- Outer half of a walking toy robot's right leg, styled as armour. It closes the leg and carries half of the ankle.
- Datum: x outward from the joint face with the inner half, y rearward from the hip axis, z above the floor.
- Inner half: 2.3 mm screws, driven from outside, at (y, z) = (-9, 151), (12.5, 92) and (33.5, 56.5). Round each, a 4.6 mm spigot of the inner half enters this one by 1.2 mm.
- Foot: a tongue 7.5 mm thick each side of x = 0, with a 7.15 mm hole at (6, 54). Its wall runs from x = 5 to 7.5. It swings ±10°.
- Hip hardware at (0, 135) reaches x = 5.9 and 18 mm to front and rear.
- Leg link: moves inside the leg, from (14, 135) to (20, 54), and reaches x = 1.5. It passes 1.3 mm in front of the well at (12.5, 92).
- Hip cover: lies on a flat at x = 16.5, with a screw at (4, 144). Its 4.7 mm peg plugs the top screw's hole.
- Knee cap: 4.4 mm peg from the front, at x = 0, z = 86.
- Load: 12.5 N down at the ankle. Indoor use, with falls.
- 60,000 a year.

The leg is a closed box round moving parts, so this half is a moulded ABS shell with 1.8 mm walls, drawn straight outward. At x = 16.5 its inside is 14.7 mm deep, well clear of the hip hardware.

The ankle stud is moulded on. It is 6.95 mm across and reaches in to x = 4.5, so it fills the full 2.5 mm of the tongue's wall. It bears 12.5 / (6.95 × 2.5) = 0.7 MPa. A 3.6 mm core thins its wall to 1.7 mm, and a collar round it stops 0.15 mm short of the tongue. But the core ends at x = 11, 3.4 mm under the outer face, and the collar is 3.2 mm thick, so as drawn the shin is likely to show a sink mark there. Before the mould is made, the stud, which as drawn ends inside the collar at x = 9, must run on to the shell. Its core must be 4.6 mm across, which leaves a wall of 1.2 mm, and go on to x = 12.6, and the collar must be cut back to four ribs 1.2 mm thick round the stud.

Three wells lead the screws down to the inner half. The lower two open in raised discs, which look like joints of the armour. The top one lies under the hip cover.

The knee cap's hole is shared by both halves, half in each. The flared shin guard and the calf spikes are hollow, so their walls stay near that of the shell.

The part in CadQuery (millimetres):

```python
"""Right leg outer. It is mirrored from the left one, so outward is -x here."""

from math import atan2, copysign, hypot, radians, tan
import cadquery as cq

WALL = 1.8
DRAFT = 0.6
LINE, LINE_DEEP = 1.2, 0.6  # panel lines
PAST, REACH = 1.5, 75  # how far a room runs past the parting, and a boss before it is trimmed to the wall
BOSS, PILOT, CLEAR, WELL, HEAD_ROOM, SEAT, SPIGOT = 4.6, 1.7, 2.6, 7.4, 4.9, 2.6, 1.2  # for 2.3 mm tapping screws
ANKLE = (6, 54)  # ankle (y, z)
TONGUE_HALF = 7.5
ANKLE_STUD = 7
THIGH = [(-33, 84, 2), (-34.4, 164.6, 31), (32, 164.6, 31), (32, 108, 20), (24, 97, 4), (23, 84, 5)]
THIGH_LEVELS = [(0, 0), (11, 0.5), (16.5, 5)]
SHIN = [(-31, 93), (-31, 78, 6), (-23, 66, 12), (-8, 56, 8), (-7, 49.5), (16, 46, 60), (44, 51), (44, 59.5, 5), (33, 64, 3), (28, 78, 5), (20, 93)]
SHIN_LEVELS = [(0, 0), (10, 0.4), (13.5, 2.6)]
ANKLE_RING = [(-10, 48.6, 1), (16, 44.6, 60), (47, 50.4, 1), (47, 54.9, 1), (16, 49.2, 56), (-10, 53.2, 1)]
CALF_SPIKES = [[(22, 84), (43, 73, 0.6), (27, 71)], [(28, 72), (48, 66.5, 0.6), (43, 58), (33, 61)]]
SPIKE_CORES = [[(28.8, 78.4, 0.6), (38, 74, 0.6), (30.8, 73.2, 0.6)], [(32.6, 69, 0.6), (45, 65.6, 0.6), (42.6, 61.2, 0.6), (34.4, 64, 0.6)]]
THIGH_PLATE = [(-28, 126), (-28, 117), (-8, 98, 6), (7, 97), (24, 108, 4), (25.5, 124)]
THIGH_BROW = [(-28, 146), (-17, 159, 18), (14, 159, 18), (25, 146), (22, 145), (12, 156.6, 16), (-15, 156.6, 16), (-25, 145)]
GREAVE_SECTIONS = [(51, [(11, 0), (10.6, 14), (2, 14.3), (-5, 13), (-9.4, 7.5), (-9.8, 0)]), (60, [(11.4, 0), (11, 14.8), (0, 15.3), (-9.6, 14), (-17.6, 8), (-18.6, 0)]),
                   (70, [(12, 0), (11.6, 16), (-3, 16.8), (-17, 15.2), (-27.6, 9), (-29.6, 0)]), (86, [(13, 0), (12.6, 19.2), (-6, 20), (-23, 17.6), (-35, 10.6), (-38, 0)])]  # (z, corners (y, x))
GREAVE_RIM, GREAVE_LINE = [(15, 80.6), (-5, 84.6, 2), (-15, 74.6, 14), (-40, 73)], [(7.6, 56), (7.6, 77.6), (-3.6, 79.8), (-12.6, 71), (-19, 69.6)]
CLASP, CLASP_HALF = (-15, -8.4, 51.4, 56.8), 5.6
THIGH_CREASE = [(-22, 123), (-4, 109), (12, 103)]
COVER_SCREW, HIP_STUD = (4, 144), (6, 125.5)
LEG_SCREWS, LEG_DISCS = [(-9, 151), (12.5, 92), (33.5, 56.5)], (15, 11)  # under the cover, and in the knee and ankle discs
BEVEL_ROWS = [(40, -15), (96, -15), (122, -29.5), (170, -29.5)]  # (z, y at which the bevel meets the flank)
KNEE = 86
KNEE_HALF = 8.5
KNEE_PEG = 4.4


def box(u0, u1, v0, v1, r=0):
    return [(u0, v0, r), (u1, v0, r), (u1, v1, r), (u0, v1, r)]


def shifted(points, by, closed=False):
    """The corners of a line whose edges each move to their left by their own amount."""
    points = [cq.Vector(*p[:2]) for p in points]
    ways = [(b - a).normalized() for a, b in zip(points, points[1:] + points[:closed])]
    lefts, out = [cq.Vector(-w.y, w.x) for w in ways], []
    for k, p in enumerate(points):
        i, j = (k - 1, k) if closed else (max(k - 1, 0), min(k, len(ways) - 1))
        turn = ways[i].cross(ways[j]).z
        if abs(turn) < 0.2:
            move = (lefts[i] * by[i] + lefts[j] * by[j]) * (1 / (1 + ways[i].dot(ways[j])))
        else:
            move = (ways[j] * by[i] - ways[i] * by[j]) * (1 / turn)
        out.append((p.x + move.x, p.y + move.y))
    return out


def strip(line, width):
    """The outline of a band along a line."""
    return shifted(line, [width / 2] * len(line)) + shifted(line, [-width / 2] * len(line))[::-1]


def ring(outline, inset=0.0, h=0.0):
    """The wire of an outline (y, z) at x = h, set in all round, with its corners rounded."""
    if sum(a[0] * b[1] - b[0] * a[1] for a, b in zip(outline, [*outline[1:], outline[0]])) < 0:
        outline = outline[::-1]
    n = len(outline)
    corners = [cq.Vector(h, *p) for p in shifted(outline, [inset] * n, True)]
    sides = [corners[(k + 1) % n] - corners[k] for k in range(n)]
    ways = [s.normalized() for s in sides]
    turns = [atan2(ways[k - 1].cross(ways[k]).x, ways[k - 1].dot(ways[k])) for k in range(n)]
    legs = [max(p[2] - inset * copysign(1, t), 0.3) * tan(abs(t) / 2) if p[2:] and p[2] else 0 for p, t in zip(outline, turns)]
    room = [min(1, (sides[k].Length - 0.06) / max(legs[k] + legs[(k + 1) % n], 1e-9)) for k in range(n)]
    legs = [leg * min(room[k - 1], room[k]) for k, leg in enumerate(legs)]
    edges = []
    for k, corner in enumerate(corners):
        if legs[k]:
            edges.append(cq.Edge.makeTangentArc(corner - ways[k - 1] * legs[k], ways[k - 1], corner + ways[k] * legs[k]))
        edges.append(cq.Edge.makeLine(corner + ways[k] * legs[k], corners[(k + 1) % n] - ways[k] * legs[(k + 1) % n]))
    return cq.Wire.assembleEdges(edges)


def straight(edge):
    return abs(edge.Length() - (edge.endPoint() - edge.startPoint()).Length) < 1e-6


def lofted(wires):
    """A solid ruled through wires. Its flat facets are true planes."""
    faces = []
    for face in cq.Solid.makeLoft(wires, True).Faces():
        if face.geomType() == "BSPLINE" and all(straight(edge) for edge in face.Edges()):
            a, b, c, d = (vertex.Center() for vertex in face.Vertices())
            flat = cq.Plane((a + b + c + d) * 0.25, b - a, (b - a).cross(c - a))
            spots = [(flat.toLocalCoords(p), p) for p in (a, b, c, d)]
            if all(abs(spot.z) < 1e-8 for spot, _ in spots):
                spots.sort(key=lambda s: atan2(s[0].y, s[0].x))
                face = cq.Face.makeFromWires(cq.Wire.makePolygon([p for _, p in spots], close=True))
        faces.append(face)
    return cq.Solid.makeSolid(cq.Shell.makeShell(faces))


def slab(outline, levels, inset=0.0):
    """An outline lofted through levels (h, set in). With an inset: the room inside it, which runs past the parting."""
    if inset:
        top, edge = levels[-1]
        profile = shifted([(-e, h) for h, e in levels] + [(-edge - 10, top)], [inset] * len(levels))[:-1]
        levels = [(h, -u) for u, h in profile]
        (h0, e0), (h1, e1) = levels[:2]
        start = h0 - PAST
        levels[0] = (start, e0 + (e1 - e0) * (start - h0) / (h1 - h0))
    return lofted([ring(outline, e, h) for h, e in levels])


def pad(outline, root, tip, draft=DRAFT):
    """A rib, pad or pocket: its outline is that of its tip, and it grows toward its root."""
    if not draft:
        return cq.Solid.extrudeLinear(ring(outline, 0, root), [], cq.Vector(tip - root, 0, 0))
    return lofted([ring(outline, -abs(tip - root) * tan(radians(draft)), root), ring(outline, 0, tip)])


def post(place, d, root, tip, draft=DRAFT):
    """A boss, peg or cored hole: d across at its tip, growing toward its root."""
    length = abs(tip - root)
    base, way = cq.Vector(root, *place), cq.Vector(copysign(1, tip - root), 0, 0)
    if not draft:
        return cq.Solid.makeCylinder(d / 2, length, base, way)
    return cq.Solid.makeCone(d / 2 + length * tan(radians(draft)), d / 2, length, base, way)


def hull(cuts, inset=0.0, lean=0.04):
    """A half body lofted along z through sections that run from rim to rim; its ends lean in. With an inset: the room inside it."""
    vs, lines = [v for v, _ in cuts], [[cq.Vector(*p) for p in line] for _, line in cuts]
    for end, near, way in ((0, 1, 1), (-1, -2, -1)):
        step = way * inset * hypot(1, lean)
        lines[end] = [p + (q - p) * (step / (vs[near] - vs[end])) for p, q in zip(lines[end], lines[near])]
        vs[end] += step
    wires, last = [], len(vs) - 1
    for k, line in enumerate(lines):
        i, j, by = max(k - 1, 0), min(k + 1, last), []
        for e in range(len(line) - 1):
            way = (line[e + 1] - line[e]).normalized()
            drift = (lines[j][e] + lines[j][e + 1] - lines[i][e] - lines[i][e + 1]) * 0.5
            by.append(inset * min(hypot(1, way.cross(drift).z / (vs[j] - vs[i])), 1.8))
        points = shifted([(p.x, p.y) for p in line], by)
        for rim, above in ((0, 1), (-1, -2)):
            (u0, h0), (u1, h1), low = points[rim], points[above], -PAST if inset > 0 else 0
            points[rim] = (u0 + (u1 - u0) * (low - h0) / (h1 - h0), low)
        slope = lean * (k == 0) - lean * (k == last)
        wires.append(cq.Wire.makePolygon([cq.Vector(h, u, vs[k] + slope * h) for u, h in points], close=True))
    return lofted(wires)


def group(shapes):
    """Several bodies on one workplane."""
    return cq.Workplane().newObject(list(shapes))


def inside(within, *shapes):
    """Ribs and bosses as far as they lie within a body."""
    return group(solid for shape in shapes for solid in shape.intersect(within).Solids())


def score(body, sunk, *lines):
    """Sinks panel lines into a skin, down to the body "sunk"."""
    return body.cut(group(solid for line in lines for solid in pad(strip(line, LINE), 0.5, REACH, 0).cut(sunk).Solids()))


def wells(body, places, within):
    """Wells that lead the screws down to the bosses of the other half."""
    return (
        body.union(inside(within, *(post(p, WELL, REACH, 0) for p in places)))
        .cut(group([post(p, HEAD_ROOM, REACH, SEAT) for p in places] + [post(p, BOSS + 0.2, -1, SPIGOT + 0.02, 0) for p in places]))
        .cut(group(post(p, CLEAR, 0, SEAT + 1, 0) for p in places))
    )


def bevel(inset):
    """What is taken off the front of a leg half, down to a narrow edge over the knee."""
    wires = []
    for z, crease in BEVEL_ROWS:
        near, far = shifted([(KNEE_HALF - 1, -36), (17.5, crease)], [inset] * 2)
        wires.append(cq.Wire.makePolygon([cq.Vector(x, y, z) for x, y in (near, far, (30, far[1]), (30, -45), (near[0], -45))], close=True))
    return lofted(wires)


def thigh_skin(inset=0.0):
    return cq.Workplane(obj=slab(THIGH, THIGH_LEVELS, inset)).cut(bevel(inset)).solids().val()


def shin_skin(inset=0.0):
    return cq.Workplane(obj=slab(SHIN, SHIN_LEVELS, inset)).cut(bevel(inset)).solids().val()


def greave_skin(inset=0.0):
    """The shin's armour, which flares from the ankle to a curved rim."""
    flare = hull(GREAVE_SECTIONS, inset, lean=0.015)
    rim = pad([(y, z - inset * 1.2, *r) for y, z, *r in GREAVE_RIM] + [(-40, 45), (15, 45)], -2, 22, 2)
    return cq.Workplane(obj=flare).intersect(rim).solids().val()


def leg_half():
    """The outer half of the left leg, about its own parting."""
    face, shin = THIGH_LEVELS[-1][0], SHIN_LEVELS[-1][0]
    leg = cq.Workplane(obj=thigh_skin()).union(
        group([shin_skin(), slab(ANKLE_RING, [(0, 0), (13.5, 0.2), (15, 0.9)]), greave_skin(), pad(box(*CLASP, 1), 0, CLASP_HALF)])
    )
    leg = leg.union(group(slab(spike, [(0, 0), (8, 0.15), (9.6, 1)]) for spike in CALF_SPIKES))
    leg = score(leg, greave_skin(LINE_DEEP), GREAVE_LINE)
    leg = leg.union(group(post(place, d, 10, top, 8) for place, d, top in zip(LEG_SCREWS[1:], LEG_DISCS, (face + 1.4, shin + 1.4))))

    leg = leg.union(group([pad(THIGH_PLATE, face - 3, face + 1, 5), pad(THIGH_BROW, face - 3, face + 0.9, 5), post(HIP_STUD, 8, face, face + 2.4, 20)]))
    leg = score(leg, thigh_skin(LINE_DEEP), [(-36, 132), (-26, 132)], [(-30, 113), (-10, 94), (4, 93)])
    leg = leg.cut(pad(strip(THIGH_CREASE, LINE), face + 2, face + 1 - LINE_DEEP, 0))

    leg = leg.cut(group([thigh_skin(WALL), shin_skin(WALL), greave_skin(WALL + 0.1), pad(box(-4.6, 31, 40, 55), -1, TONGUE_HALF + 0.6)]))
    leg = leg.cut(group(pad(core, -1, 7.6) for core in SPIKE_CORES))

    thigh, lower = thigh_skin(WALL / 2), shin_skin(WALL / 2)
    leg = leg.union(inside(lower.fuse(greave_skin(WALL / 2)), post(ANKLE, 10, 20, TONGUE_HALF + 0.15)))
    leg = leg.union(post(ANKLE, ANKLE_STUD - 0.05, 9, 4.5))
    leg = leg.cut(post(ANKLE, 3.6, 0, 11))
    leg = leg.cut(cq.Workplane("XZ", origin=(0, -28, KNEE)).circle((KNEE_PEG + 0.1) / 2).extrude(12))  # for the knee cap

    leg = wells(leg, LEG_SCREWS[:2], thigh)
    leg = wells(leg, LEG_SCREWS[2:], lower)
    leg = leg.union(inside(thigh, post(COVER_SCREW, BOSS, 20, 9)))
    return leg.cut(post(COVER_SCREW, PILOT, 17, 10.5))


result = leg_half().mirror("YZ")
```
